In our small servo motor the front bearing sits in the flange against a lip. Something has to hold its outer ring there from behind, while the shaft is pushed inward with 59 N.

Take the bearing's rear face as datum, on the motor axis. The outer ring is 22 in diameter. Inside a diameter of 18.5 nothing may touch, because the shield and the turning inner ring are there, and a 12.5 shaft collar runs through at up to 4500 rpm. The flange's face lies 0.15 in front of the datum and has three M2 threads on a 27.5 circle, evenly spaced. Around it stands a rim of 32.2 inside diameter. Insulation over the coils begins 2.95 behind the datum, and screw heads 1.6 high must fit in that space as well. It is dry inside, and we need 50,000 a year.

A flat ring does this, pierced and blanked from DC01 sheet, then tumbled and zinc plated.

The bore is 18.5, so the ring laps the bearing's outer ring by 1.75 all round and stays clear of the shield. The outside is 31.9, which drops into the rim with 0.15 to spare on each side. Three 2.2 holes take the M2 screws.

The bearing stands 0.15 proud of the flange, so the plate bears on the ring before it can touch the flange.

At 1 mm thick, plate and screw heads take 2.6 of the 2.95 mm. For strength I assume that only a 4 mm strip at each screw works, with a lever of 3.6 from the middle of the lap: 59 x 3.6 / (3 x 4 x 1² / 6) is about 106 MPa. The whole ring shares the load, so the real figure under the push is lower.

Tightening bends the plate harder than the push does. The screws tilt it over the bearing's edge until its outer edge, 4.95 further out, has come down the 0.15 to the flange: a tilt of 0.03. An elastic plate would then see 210,000 x 0.03 x 0.5 / 9.25, about 340 MPa, at its bore. DC01 yields at 280 or less, so the plate takes a slight set. It still holds: even with a yield of 140, the 4.5 mm of section left beside a hole carries 140 x 4.5 x 1² / 4 = 158 N mm, and so, with 2.75 from the bearing's edge to the screws' circle, the plate presses on the bearing with 2π x 158 / 2.75, about 360 N, against the push of 59.

CAD program (FreeCAD, mm):

```python
"""Bearing keeper."""

from math import cos, radians, sin

import FreeCAD as App
import Part
from FreeCAD import Vector

RACE_RELIEF_D = 18.5
KEEPER_D, KEEPER_T, KEEPER_CIRCLE, KEEPER_ANGLES = 31.9, 1, 27.5, (90, 210, 330)
SMALL_HOLE_D = 2.2


def polar(diameter, angle):
    return (diameter / 2 * cos(radians(angle)), diameter / 2 * sin(radians(angle)))


KEEPER_HOLES = [polar(KEEPER_CIRCLE, a) for a in KEEPER_ANGLES]

keeper = Part.makeCylinder(KEEPER_D / 2, KEEPER_T)
keeper = keeper.cut(Part.makeCylinder(RACE_RELIEF_D / 2, KEEPER_T))
for x, y in KEEPER_HOLES:
    keeper = keeper.cut(Part.makeCylinder(SMALL_HOLE_D / 2, KEEPER_T, Vector(x, y, 0)))

result = keeper
Part.show(result)
```
